A vacuum gripper for door leaves hangs its four pads on two cross rails, and a pair of these beams joins the rails to the robot's mounting plate; that makes 3,000 a year. The rails' facing sides are 1,120 mm apart and 60 mm high. The plate lies on top of the beam and reaches to 500 mm from one rail and 380 mm from the other. Each end carries up to 600 N from the pads, which acts 130 mm further out, and should sag less than 1 mm, as all pads must meet a flat leaf together. The gripper is part of the robot's payload, so weight counts.

Each beam is a cantilever from the plate's edge, with 600 × 0.63 = 378 N m at its root. A box tube suits that, and resists twist when one pad pulls harder.

S235 tube of 40 × 60 × 3 mm, stood on edge, has a section modulus of about 8.5 cm³. The stress is 45 MPa and the end sags about 0.7 mm, so stiffness sets the size and strength follows. The 60 mm height also matches the rails, so their tops and undersides lie flush.

The tube is sawn square to 1,120 mm and welded between the rails. Welding closes both ends, so a 5 mm hole in the middle of the underside lets hot air out while the last seam is made. Paint follows after welding.

CAD program (build123d, mm):

```python
"""Long beam."""

import math
from collections import namedtuple
from build123d import *

LEAD, BREAK = 1, 0.5  # lead-in chamfer; chamfer of a cut edge that a hand meets
PITCH = {3: 0.5, 4: 0.7, 5: 0.8, 6: 1, 8: 1.25, 10: 1.5, 12: 1.75, 16: 2, 18: 1.5, 33.25: 2.309, 36: 2}
TAP_DRILL = {3: 2.5, 4: 3.3, 5: 4.2, 6: 5, 8: 6.8, 10: 8.5, 12: 10.2, 16: 14, 18: 16.5, 33.25: 31, 36: 34}
CUT = Mode.SUBTRACT
Flat = namedtuple("Flat", "name axis outline start end rim", defaults=[0])  # rim: only a band this wide is metal
Bore = namedtuple("Bore", "name axis places d start end hole fit", defaults=[0, False])  # hole: open in its floor
Holes = namedtuple("Holes", "name axis places d start end kind", defaults=["drill"])  # or "tap", "ream", "sink"
Groove = namedtuple("Groove", "name axis places d start end")  # in the wall of a bore
Bevel = namedtuple("Bevel", "name axis outline start end opening")  # a broken edge round a face, or round an opening in it
Mouths = namedtuple("Mouths", "name axis places d start end rim", defaults=[False])  # the broken edges of round holes, or of a round face's rim
CENTRE = [(0, 0)]


def point(axis, at, level):
    return Vector({"X": (level, *at), "Y": (at[0], level, at[1]), "Z": (*at, level)}[axis])


def seat(axis, at, level, way=1, spin=0):
    """A place whose z points along the axis (way 1) or against it (way -1)."""
    return Plane(point(axis, at, level), point(axis, (1, 0), 0), point(axis, (0, 0), way)).location * Rot(0, 0, spin)


def across(axis, level):
    return seat(axis, (0, 0), level, -1 if axis == "Y" else 1)


def polar(radius, angle, about=(0, 0)):
    return about[0] + radius * math.cos(math.radians(angle)), about[1] + radius * math.sin(math.radians(angle))


def oblong(u0, u1, v0, v1, r):
    return [(u1 - r, v0 + r, r), (u1 - r, v1 - r, r), (u0 + r, v1 - r, r), (u0 + r, v0 + r, r)]


def grown(circles, by):
    return [(u, v, r + by) for u, v, r in circles]


def belt_arcs(circles):
    """Start, middle and end of each arc of a belt laid anticlockwise round circles (u, v, radius)."""
    leaves = [math.degrees(math.atan2(b[1] - a[1], b[0] - a[0]) - math.acos((a[2] - b[2]) / math.dist(a[:2], b[:2])))
              for a, b in zip(circles, circles[1:] + circles[:1])]
    return [[polar(c[2], leaves[k - 1] + share * ((leaves[k] - leaves[k - 1]) % 360), c) for share in (0, 0.5, 1)] for k, c in enumerate(circles)]


def belt(circles):
    """The sketch inside that belt."""
    arcs = belt_arcs(circles)
    with BuildSketch(mode=Mode.PRIVATE) as sketch:
        with BuildLine():
            for arc, following in zip(arcs, arcs[1:] + arcs[:1]):
                ThreePointArc(*arc)
                Line(arc[2], following[0])
        make_face()
    return sketch.face()


def contour(corners):
    """A sketch through corners (u, v) or (u, v, fillet radius)."""
    with BuildSketch(mode=Mode.PRIVATE) as sketch:
        Polygon(*[c[:2] for c in corners], align=None)
        for u, v, r in (c for c in corners if len(c) == 3):
            fillet(sketch.vertices().sort_by_distance((u, v, 0))[0], r)
    return sketch.face()


def slab(axis, sketch, start, end, mode=Mode.ADD):
    return extrude(across(axis, start) * sketch, abs(end - start), dir=point(axis, (0, 0), end - start).normalized(), mode=mode)


def lofted(axis, rows, mode=Mode.ADD, ruled=False):
    """Lofts through rows (level, circles of a belt)."""
    return loft([across(axis, level) * belt(circles) for level, circles in rows], ruled=ruled, mode=mode)


def way_of(cut):
    return 1 if cut.start > cut.end else -1


def drilled(cut):
    """Diameter and full depth of the drill for a hole."""
    depth = abs(cut.end - cut.start)
    if cut.kind == "tap":
        return TAP_DRILL[cut.d], depth + 2 * PITCH[cut.d]
    return (cut.d - 0.15, depth + 1) if cut.kind == "ream" else (cut.d, depth)


def bevel_chip(cut):
    """The ring that a bevel takes off."""
    above, below = cut.start + way_of(cut) * BREAK, cut.end - way_of(cut) * BREAK
    into = BREAK if cut.opening else -BREAK
    with BuildPart(mode=Mode.PRIVATE) as chip:
        if not cut.opening:
            slab(cut.axis, belt(grown(cut.outline, 2 * BREAK)), above, below)
        lofted(cut.axis, [(above, grown(cut.outline, 2 * into)), (below, grown(cut.outline, -into))], Mode.ADD if cut.opening else CUT, True)
    return chip.part


def machine(cuts, place=Location()):
    tools = []
    for cut in cuts:
        if isinstance(cut, Flat):
            tools.append(slab(cut.axis, belt(cut.outline), cut.start + way_of(cut), cut.end, Mode.PRIVATE))
            continue
        if isinstance(cut, Bevel):
            tools.append(bevel_chip(cut))
            continue
        r, depth = cut.d / 2, abs(cut.end - cut.start)
        if isinstance(cut, Bore):
            side = [(r + LEAD + 0.5, 0.5), (r, -LEAD)] if cut.fit else [(r, 0.5)]
            side += [(r, -depth), (0, -depth)]
        elif isinstance(cut, Groove):
            side = [(r, 0), (r, -depth), (0, -depth)]
        elif isinstance(cut, Mouths) and cut.rim:
            side = [(r + 2 * depth, 0.5), (r + 2 * depth, -3 * depth), (r - depth - 0.2, 0.2), (0, 0.2)]
        elif isinstance(cut, Mouths):
            side = [(r + depth + 0.5, 0.5), (r - depth, -2 * depth), (0, -2 * depth)]
        else:
            d, deep = drilled(cut)
            side = [(r, 0.5), (r, -depth), (d / 2, -depth), (d / 2, -deep)] if cut.kind == "tap" else [(r, 0.5), (r, -deep)]
            side += [(0, -deep - d / 2 * math.tan(math.radians(31 if cut.kind == "sink" else 20 * (d <= 25))))]
        tool = revolve(Plane.XZ * contour([(0, 0.5), *side]), Axis.Z, mode=Mode.PRIVATE)
        tools += [seat(cut.axis, at, cut.start, way_of(cut)) * tool for at in cut.places]
    if tools:
        add([place * tool for tool in tools], mode=CUT)


BEAM = (40, 60, 3, 6)
RAIL = (60, 60, 3, 6)
RAIL_X = 590
BEAM_LENGTH = 2 * RAIL_X - RAIL[0]
BEAM_CUTS = [Holes("weld vent", "Z", CENTRE, 5, -30, -26)]


def tube_outlines(section):
    wide, high, wall, corner = section
    outside = oblong(-wide / 2, wide / 2, -high / 2, high / 2, corner)
    return outside, grown(outside, -wall)


axis = "X"
section = BEAM
start = -BEAM_LENGTH / 2
end = BEAM_LENGTH / 2
cuts = BEAM_CUTS

outside, inside = tube_outlines(section)
with BuildPart() as tube:
    slab(axis, belt(outside), start, end)
    slab(axis, belt(inside), start, end, CUT)
    machine(cuts)

result = tube.part
```
